- Job: carry two wheel gearmotors under a 70 kg mobile robot. The same piece serves the fixed front axle and the rocking rear one.
- Datum: floor, midway between the wheels; x runs along the axle.
- Gearmotors: 64 mm flanges seat at x = ±85, axis 63.5 high, four M4 screws on a 54 mm circle at 45°. The 43 mm bodies reach 81 mm inward.
- Each wheel's middle is 47 mm outside its flange seat and carries 172 N.
- Front: a flat seat at 105 high meets the chassis spacer; M4 screws come from above at x = ±55, y = ±18.
- Rear: pivot screws at x = 0, 91 high, with 8 mm shoulders ending at y = ±41 and M6 ends pointing inward. The beam rocks 1° each way against pads at x = ±51.
- Indoor use, 200 a year.

Two motor seats, a flat top and two pivot ears can all come from one sheet, so I cut 4 mm S235 by laser and fold it.

The end legs hang from the top plate and take the motors in 44 mm holes, 1 mm over the body. They are 66 mm wide, which just covers the 64 mm flange. Above the flange the wheel bends the leg with 172 N × 49 mm = 8.4 N m. A 66 × 4 mm strip has a modulus of 176 mm³, so the stress is 48 MPa, about a fifth of yield. A hard stop, at 0.25 g, throws nearly all the weight onto the front wheels: up to 344 N each, with 86 N of side force from the rollers. The leg then sees up to 142 MPa.

On the rocking axle the moment is largest at the pivot, 172 × 132 mm = 22.7 N m. Two side flanges, 27 mm deep and 140 mm long, stiffen the top there to about 18 MPa, with the pivot holes taken off. They also hold the pivot screws in 6 mm holes, reamed through both flanges so that they line up.

The most stressed place on either axle is the bare top just beyond the side flanges, at x = ±70. There 172 N × 62 mm = 10.7 N m bends a 66 × 4 mm strip to 61 MPa. In a hard stop the front axle takes up to 344 N × 62 mm = 21.3 N m there, or 121 MPa, and the side force adds 86 N × 103 mm = 8.9 N m, or 50 MPa. The sum of 171 MPa is just under three quarters of yield.

M4 threads go straight into the 4 mm sheet. Having both sets of holes in every beam keeps it to one part.

The model, in build123d:

```python
"""Axle beam."""

import math
from collections import namedtuple
from build123d import *

WHEEL_D = 127
AXLE_Z = WHEEL_D / 2
BEAM_X, BEAM_Y, BEAM_TOP, BEAM_LEG_R, BEAM_T = 85, 41, 105, 33, 4  # outer faces in x, y and z; half the legs' width, which is also their reach below the axle; the sheet's thickness
BEAM_CHEEK_X = 70
PIVOT_Z = 91
PIVOT_LOW = 78
FLANGE_PCD = 54
MOTOR_D = 43
CUT = Mode.SUBTRACT
STANDING = (Align.CENTER, Align.CENTER, Align.MIN)
UP = (0, 0, 1)
DOWN = (0, 0, -1)
RIGHT = (1, 0, 0)
SIDES = (1, -1)
PITCH = {2.5: 0.45, 3: 0.5, 4: 0.7, 5: 0.8, 6: 1, 8: 1.25}
Holes = namedtuple("Holes", "kind d depth along spots blind sink seat pitch", defaults=(False, 0, None, 0))


def tapped(m, depth, along, spots, blind=False, fine=None):
    return Holes("tap", m, depth, along, spots, blind, pitch=fine or PITCH[m])


def reamed(d, depth, along, spots, blind=False):
    return Holes("ream", d, depth, along, spots, blind)


def at_z(spots, z):
    return [(x, y, z) for x, y in spots]


def grid(dx, dy, x=0, y=0):
    return [(x + i * dx / 2, y + j * dy / 2) for i in SIDES for j in SIDES]


def polar(r, angle):
    return r * math.cos(math.radians(angle)), r * math.sin(math.radians(angle))


def circle_of(pcd, count, start=45):
    return [polar(pcd / 2, start + k * 360 / count) for k in range(count)]


def frame(at, z=UP, x=None):
    return Location(Plane(at, x_dir=x, z_dir=z))


def tap_drill(holes):
    """Diameter and full depth of the hole that is drilled for a thread."""
    return round(holes.d - holes.pitch, 2), holes.depth + 3 * holes.pitch * holes.blind


def drill(*groups):
    for holes in groups:
        with Locations(*[frame(spot, holes.along) for spot in holes.spots]):
            Cylinder(holes.d / 2, holes.depth, align=STANDING, mode=CUT)
            if holes.sink:
                Cone(holes.sink / 2, holes.d / 2, (holes.sink - holes.d) / 2, align=STANDING, mode=CUT)
            if holes.seat:
                Cylinder(holes.seat[0] / 2, holes.seat[1], align=STANDING, mode=CUT)
            if holes.blind:
                d, depth = tap_drill(holes) if holes.kind == "tap" else (holes.d, holes.depth)
                if holes.kind == "tap":
                    Cylinder(d / 2, depth, align=STANDING, mode=CUT)
                with Locations((0, 0, depth)):
                    Cone(d / 2, 0, 0.3 * d, align=STANDING, mode=CUT)


def rod(d, length, spots, along=UP, mode=Mode.ADD):
    with Locations(*[frame(spot, along) for spot in spots]):
        Cylinder(d / 2, length, align=STANDING, mode=mode)


def folded(outer, t):
    """Section of a sheet that is bent square to an inner radius of t; the metal lies to the left of the line outer."""
    line = [Vector(p) for p in outer]
    left = [Vector(-(b - a).Y, (b - a).X).normalized() * t for a, b in zip(line, line[1:])]
    inner = [p + a + b for p, a, b in zip(line, [Vector(), *left], [*left, Vector()])]
    with BuildSketch() as section:
        Polygon(*[(p.X, p.Y) for p in line + inner[::-1]], align=None)
        for k in range(1, len(line) - 1):
            turns_left = left[k - 1].cross(left[k]).Z > 0
            for corner, outside in ((line[k], turns_left), (inner[k], not turns_left)):
                fillet(section.vertices().sort_by_distance(corner)[0], 2 * t if outside else t)
    return section.sketch


FLANGE_SPOTS = circle_of(FLANGE_PCD, 4)
BEAM_SCREWS = grid(110, 36)
BEAM_HOLES = {
    **{f"flange {side}": tapped(4, BEAM_T, (-side, 0, 0), [(side * BEAM_X, y, AXLE_Z + z) for y, z in FLANGE_SPOTS]) for side in SIDES},
    **{f"pivot {side}": reamed(6, BEAM_T, (0, -side, 0), [(0, side * BEAM_Y, PIVOT_Z)]) for side in SIDES},
    "top": tapped(4, BEAM_T, DOWN, at_z(BEAM_SCREWS, BEAM_TOP)),
}

legs = [(BEAM_X, AXLE_Z - BEAM_LEG_R), (BEAM_X, BEAM_TOP), (-BEAM_X, BEAM_TOP), (-BEAM_X, AXLE_Z - BEAM_LEG_R)]
cheeks = [(BEAM_Y, PIVOT_LOW), (BEAM_Y, BEAM_TOP), (-BEAM_Y, BEAM_TOP), (-BEAM_Y, PIVOT_LOW)]
with BuildPart() as beam:
    extrude(Plane.XZ * folded(legs, BEAM_T), amount=BEAM_LEG_R, both=True)
    fillet(beam.edges().filter_by(Axis.X).group_by(Axis.Z)[0], 12)
    extrude(Plane.YZ * folded(cheeks, BEAM_T), amount=BEAM_CHEEK_X, both=True)
    rod(MOTOR_D + 1, 2 * BEAM_X, [(-BEAM_X, 0, AXLE_Z)], RIGHT, CUT)
    drill(*BEAM_HOLES.values())

result = beam.part
```
